- Connects two mitre gears: one driven by the machine's vertical main shaft, the other the input gear of a differential.
- Places along the axis, from the differential's centre:
  - inner gear, bore 45 mm: 48 to 100
  - the differential's yoke, with a 48 mm bore round the shaft: 100.1 to 212
  - ball bearing 45 x 85 x 19: 326 to 345
  - outer gear, bore 45 mm: 345 to 397
- A 45 mm pin crosses the axis at 0, and the 58 mm main shaft at 445.
- The gears' thrusts push them toward each other. The outer gear's back bears on the ball bearing; the inner gear's back has 0.1 mm of play before it meets the yoke.
- The yoke stands still or turns slowly; the shaft runs at up to about 500 rpm, in oil.
- Torque is small in normal cutting. A jam can raise it to 265 x 51/17 = 795 N m before a shear pin breaks.
- Quantity: 60 a year.

There is only one rolling bearing, at the outer end, so the yoke must carry the inner end. The shaft's middle is therefore ground to 47.94 mm and runs in the 48 mm bore with 0.06 mm of clearance.

That leaves shoulders only 1.5 mm high on the 45 mm seats. The gears' thrusts meet through the shaft and press on them. In a jam each thrust is 795 / 0.0526 x tan 20° x sin 45° = 3.9 kN, at the teeth's mean radius of 52.6 mm. Beside the 0.8 mm chamfer in the inner gear's bore the shoulder keeps 99 mm2, which sees 39 MPa and is enough. The shoulder at the ball bearing is too low: the bearing's corner can take from 1.1 to 2 mm, which may leave no flat to bear on. The shaft must get a 52 mm collar there, from 316 to 326, where it is clear of the yoke. Should a shoulder give, the inner gear moves 0.1 mm and leans on the yoke. A circlip at each gear's inner face keeps the gears on.

The shaft is 359 mm long. Each end stops 43 mm from the crossing axis, 20 mm clear of the pin and 14 mm clear of the main shaft.

Each gear has a single 14 mm key. In a jam its seat carries 795 / 0.0225 = 35.3 kN on 31 x 5.5 mm, or 207 MPa, which 42CrMo4 stands. The 39.5 mm core beside the keyway sees 66 MPa. The shaft is turned, its key seats are milled and the seats ground.

The model, in OpenSCAD:

```openscad
// Sun shaft.

$fn = 96;

TIGHT = 0.015;
RUN = 0.06;
MITRE_BACK = 100;
MITRE_TOE = 48;
MITRE_KEY = 74;
KING_X = 1100;
DIFF_X = 655;
KEY = [14, 5.5, 45];  // DIN 6885 for d 45: width, depth in the shaft, and the length used here
CLIP = [42.5, 1.75];  // DIN 471 for d 45: groove, thickness
CLIP_LAND = 5;

reach = KING_X - DIFF_X;

// A stepped round along z from start; each step is [diameter, the z where it ends]. Both ends are chamfered.
module turned(start, steps, edge = 1) {
    last = len(steps) - 1;
    r0 = steps[0][0] / 2;
    r1 = steps[last][0] / 2;
    end = steps[last][1];
    rotate_extrude()
        polygon([
            [0, start],
            [r0 - edge, start],
            [r0, start + edge],
            for (i = [0 : 1 : last - 1])
                each [[steps[i][0] / 2, steps[i][1]], [steps[i + 1][0] / 2, steps[i][1]]],
            [r1, end - edge],
            [r1 - edge, end],
            [0, end]
        ]);
}

// The groove for a circlip that bears on a face at this z.
module clip_groove(d, face, way) {
    groove = CLIP[0];
    wide = CLIP[1] + 0.1;
    rotate_extrude()
        translate([groove / 2, min(face, face + way * wide)])
            square([d / 2 + 1 - groove / 2, wide]);
}

module keyseat(d, middles) {
    width = KEY[0];
    depth = KEY[1];
    length = KEY[2];
    for (z = middles)
        translate([d / 2 - depth, 0, z])
            rotate([90, 0, 90])
                linear_extrude(depth + 1)
                    hull()
                        for (side = [-1, 1])
                            translate([0, side * (length - width) / 2])
                                circle(d = width);
}

difference() {
    turned(MITRE_TOE - CLIP_LAND, [
        [45 + TIGHT, MITRE_BACK],
        [48 - RUN, reach - MITRE_BACK - 19],
        [45 + TIGHT, reach - MITRE_TOE + CLIP_LAND]
    ]);
    clip_groove(45, MITRE_TOE, -1);
    clip_groove(45, reach - MITRE_TOE, 1);
    keyseat(45, [MITRE_KEY, reach - MITRE_KEY]);
}
```
